At the middle of a folding two-blade propeller, two flat hub plates are held apart while four M4 screws on a 23 mm circle clamp them to the motor; an 8 mm stub on the motor's axis centres the stack. The blades pivot 35 mm either side of that axis on eyes 34 mm across, whose flanks run on straight into the blade, and must swing freely to 92° for parking, past the part that sets the gap. Between the plates each eye, 6.5 mm thick, lies between two 2 mm slip washers with a 2.5 mm rubber washer on top, which gives the right friction when squeezed by a fifth. A stainless sleeve round each pivot bolt, as long as the gap, also holds the plates apart. The rotor takes 9.2 N·m at up to 3,750 rpm, outdoors in spray. One per rotor makes 4,000 a year.

The gap sets the blade friction, so length is the size that counts: 6.5 + 2 × 2 + 0.8 × 2.5 = 12.5 mm. It must match the sleeves at the pivots, or the plates bend as the screws are tightened. Turning gives that length and square faces in one setting, and a round part at 4,000 a year needs no mould or die. 6061-T6 bar is light and strong enough under screw heads.

The outside is 32 mm. Each blade eye comes within 35 − 17 = 18 mm of the axis, so 2 mm stays free as far as the parked 92°. Swung further, the eye's straight flank closes in and meets the disc at about 109°. Inward, the 4.5 mm screw holes leave 2.25 mm of wall to the rim. A disc of 36 mm would touch the eyes; a smaller one would thin that wall.

An 8 mm bore fits the motor's stub and keeps the disc central. The screws pass straight through, so the spacer works mainly in compression, and torque passes by friction between the clamped faces.

CAD program (CadQuery, mm):

```python
"""Hub spacer."""

from math import cos, radians
import cadquery as cq


def cosd(angle):
    return cos(radians(angle))


SIDES = (-1, 1)
CLEAR = {3: 3.4, 4: 4.5, 5: 5.5, 6: 6.2}
SQUEEZED = 0.8  # what is left of a rubber washer's thickness once its screw is tight
BLADE_T = 6.5
WASHER_T = 2
CUSHION_T = 2.5
HUB_PCD = 23
PILOT_D = 8
HUB_SCREWS = [(s * HUB_PCD / 2 * cosd(45), t * HUB_PCD / 2 * cosd(45)) for s in SIDES for t in SIDES]
HUB_GAP = BLADE_T + 2 * WASHER_T + SQUEEZED * CUSHION_T

SPACER_D = 32


def make_hub_spacer():
    return (
        cq.Workplane("XY")
        .circle(SPACER_D / 2)
        .extrude(HUB_GAP)
        .faces(">Z")
        .workplane()
        .hole(PILOT_D)
        .faces(">Z")
        .workplane()
        .pushPoints(HUB_SCREWS)
        .hole(CLEAR[4])
    )


result = make_hub_spacer()
```
